Rain must not get in at the top of a wall-hung steel box, and this part closes it. Taking depths from the wall and heights from the box's underside, the box is 121 mm wide outside, with its front face at depth 117.5 and its rear panel's outer face at 12.2. The walls' top edges are at height 154.8. Behind the rear panel the side walls end in shoulders at height 141.2, between 59.3 and 60.5 mm from the centreline, which can carry the part. It is welded to the sides and the rear panel. A core inside reaches height 151, and the two legs of its bracket reach 155.6; both need some clearance. During manufacture the box stands upside down on this part, with 66 N on it, and is filled with resin; a separate bead seals the joint. The whole box may be 135 mm deep and 175 high. We build 4,000 a year.

I put the skirt outside the walls, so water runs off past the joint. The skirt is 16 mm deep and overlaps the walls by 13.6 mm.

It is a flat cross of 1.2 mm DC01 steel, punched, folded on four sides and painted after welding. Inside it is 121.6 mm wide, 0.3 mm clear of each side wall, which the weld electrodes can close. The front has 0.4 mm of play, and the rear skirt lies flat on the panel for its welds. The ends of the rear skirt rest on the two shoulders, which set the height.

The skirts run on past their bends and close each corner to a 0.7 mm slit up to the bends, where a 2.4 mm square stays open. That avoids corner welding, and the sealing bead keeps the resin in and the rain out. The ceiling is at height 156, 5 mm above the core and 0.4 mm above its bracket.

The part in CadQuery (millimetres):

```python
"""Cap. Its skirt lies outside the walls and sheds rain.

The origin is at the middle of the cap, level with the skirt's lower edge: depth 65.05 and height 141.2 in the box.
"""

import cadquery as cq

DEPTH = 119.1
T, BEND_R = 1.2, 1.2  # sheet and its inside radius
BEND = T + BEND_R  # from an outer face to the start of the flat
LAP_PLAY = 0.3
BODY_W = 121
SKIRT, SLIT = 16, 0.7
BACK_Y = 12.2  # air gap behind the back panel
CAP_W, CAP_D = BODY_W + 2 * (T + LAP_PLAY), DEPTH - BACK_Y + T  # the rear skirt lies on the back panel


def folded(width, length):
    """Sheet bent down at both ends of its width, along Y for the length."""
    outer = (
        cq.Workplane("XY")
        .box(width, length, SKIRT, centered=(True, True, False))
        .edges("|Y and >Z")
        .fillet(BEND)
    )
    inner = (
        cq.Workplane("XY")
        .box(width - 2 * T, length, SKIRT - T, centered=(True, True, False))
        .edges("|Y and >Z")
        .fillet(BEND_R)
    )
    return outer.cut(inner)


x, y = (CAP_W - T) / 2, (CAP_D - T) / 2
flat_x, flat_y = CAP_W / 2 - BEND, CAP_D / 2 - BEND

# the skirts run on past their bends and close the corners to a slit
side_skirts = (
    cq.Workplane("XY")
    .pushPoints([(-x, 0), (x, 0)])
    .rect(T, CAP_D)
    .extrude(SKIRT - BEND)
)
end_skirts = (
    cq.Workplane("XY")
    .pushPoints([(0, -y), (0, y)])
    .rect(CAP_W - 2 * (T + SLIT), T)
    .extrude(SKIRT - BEND)
)

cap = (
    folded(CAP_W, 2 * flat_y)
    .union(folded(CAP_D, 2 * flat_x).rotate((0, 0, 0), (0, 0, 1), 90))
    .union(side_skirts)
    .union(end_skirts)
)

result = cap
```
